- Keeps the two thin skins of a tail fin apart so that they do not flutter or dent inward. Six in each fin, 360 a year.
- Datum: the fin's leading edge and middle plane; x aft.
- Skins: 0.5 mm ABS. Their inside faces lie 6.2 mm either side of the middle plane up to x 156. From there they close in a smooth arc to 0.6 mm at x 217.5.
- A spar runs up the fin; its rear face is at x 85. The part works behind it.
- The last 10 mm of the 218 mm chord are filled with adhesive.
- Load: air pressure of 680 Pa on a strip about 35 mm wide, some 3 N a piece.
- Weight counts double here, at the far end of the aircraft.

Three newtons over a 123 mm long edge is almost nothing, so the lightest sheet that can be bonded will do: rigid foam, 2 mm thick. Plywood would be many times stronger than needed and would add weight at the tail.

The rib starts against the spar at x 85 and stops at x 208, where the adhesive filling begins. Its outline follows both skins with 0.1 mm for glue on each side. That makes it 12.2 mm high as far as x 156, falling to about 4 mm at the rear end.

The fin has the same section at all six places, so one outline serves them all. It is laser-cut; there are no holes or slots, and the rib is held by glue alone.

The part in CadQuery (millimetres):

```python
"""Fin rib. The ribs at the tips run the whole chord and back the seams there; the others stand behind the spar."""

import cadquery as cq

GLUE = 0.2  # bond line
EDGE = 1.0  # half thickness of a trailing edge
FOAM_T = 2
TAIL_SKIN = 0.5
FIN_X = 1853
FIN_CHORD, FIN_HALF, FIN_FLAT = 218, 6.7, 156
FIN_SCREWS_X = (1934, 2000)
FIN_SPAR_W = 8

inset = TAIL_SKIN + GLUE / 2
half = FIN_HALF - inset
start, thickness = FIN_SCREWS_X[0] - FIN_X + FIN_SPAR_W / 2, FOAM_T

# half of the section behind the spar: a flat for the fittings, and an arc down to the rear edge
rib = (
    cq.Workplane("XY")
    .moveTo(start, 0)
    .lineTo(start, half)
    .lineTo(FIN_FLAT, half)
    .tangentArcPoint((FIN_CHORD - inset, EDGE - 0.8 * inset), relative=False)
    .lineTo(FIN_CHORD - inset, 0)
    .close()
    .extrude(thickness)
)

# the rib ends short of the trailing edge
limits = (
    cq.Workplane("XY", origin=(start, 0, 0))
    .box(FIN_CHORD - 10 - start, 40, thickness, centered=(False, True, False))
)

result = rib.intersect(limits).mirror("XZ", union=True).clean()
```
